In a powered machinery skate, a removable 20 mm steel wall carries one side's drive, and this part ties each end of that wall to the welded frame. It stands against the wall's outboard face, in the corner between a long member and the deck. The member reaches from 35 mm above the floor to the deck's underside at 150 mm, and a gear cover begins 32 mm from the member's inner face. A tool can reach the joint only along the wall's normal, through 11 mm holes 15 mm from the member at heights of 49, 73, 117 and 141 mm. Steering scrub pulls the wall away from the part with up to 15 kN, and driving adds about 4 kN along the wall, square to the member. We need 800 a year.

The wall has to come out again, so the part is a welded-in block that screws pass through into the wall. A length of 30 × 20 mm flat bar in S355 does this with a saw cut and three drilled holes. The 30 mm width stays inside the 32 mm available and puts the holes on its middle, in line with the access holes. It runs the full 115 mm from the member's lower edge to the deck, which gives the longest weld.

I use the heights 49, 73 and 117 mm. A hole at 141 mm would leave only 3.5 mm of bar above it. The holes are 11 mm for M10 screws. Tightened to 60 N m, each clamps with about 60/(0.2 × 0.010) = 30 kN, so the 15 kN pull, 5 kN a screw, doesn't open the joint. It leaves 3 × 30 − 15 = 75 kN between wall and bar, which at a friction of only 0.1 holds 7.5 kN against the 4 kN from driving. The welds go on the outboard side only, so that the wall lies flat on the bar.

The model, in CadQuery:

```python
"""Wall bar. x runs across its width from the middle, y is the height above the floor, and z points outboard from the wall's face."""

import cadquery as cq

FRAME_TOP = 155
MEMBER_H = 120
DECK_TOP = 170
DECK_T = 20  # the deck is let into the members
MEMBER_Z = FRAME_TOP - MEMBER_H
DECK_Z = DECK_TOP - DECK_T
BAR_X, BAR_Y = 20, 30
BOLT_ZS = (49, 73, 117, 141)
CLEARANCE = {2: 2.4, 3: 3.4, 4: 4.5, 6: 6.6, 8: 9, 10: 11, 12: 13.5}

WALL_BAR_ZS = BOLT_ZS[:3]  # a long key reaches these screws through the access holes

result = (
    cq.Workplane("XY")
    .moveTo(0, (MEMBER_Z + DECK_Z) / 2)
    .rect(BAR_Y, DECK_Z - MEMBER_Z)
    .pushPoints([(0, z) for z in WALL_BAR_ZS])
    .circle(CLEARANCE[10] / 2)
    .extrude(BAR_X)
)
```
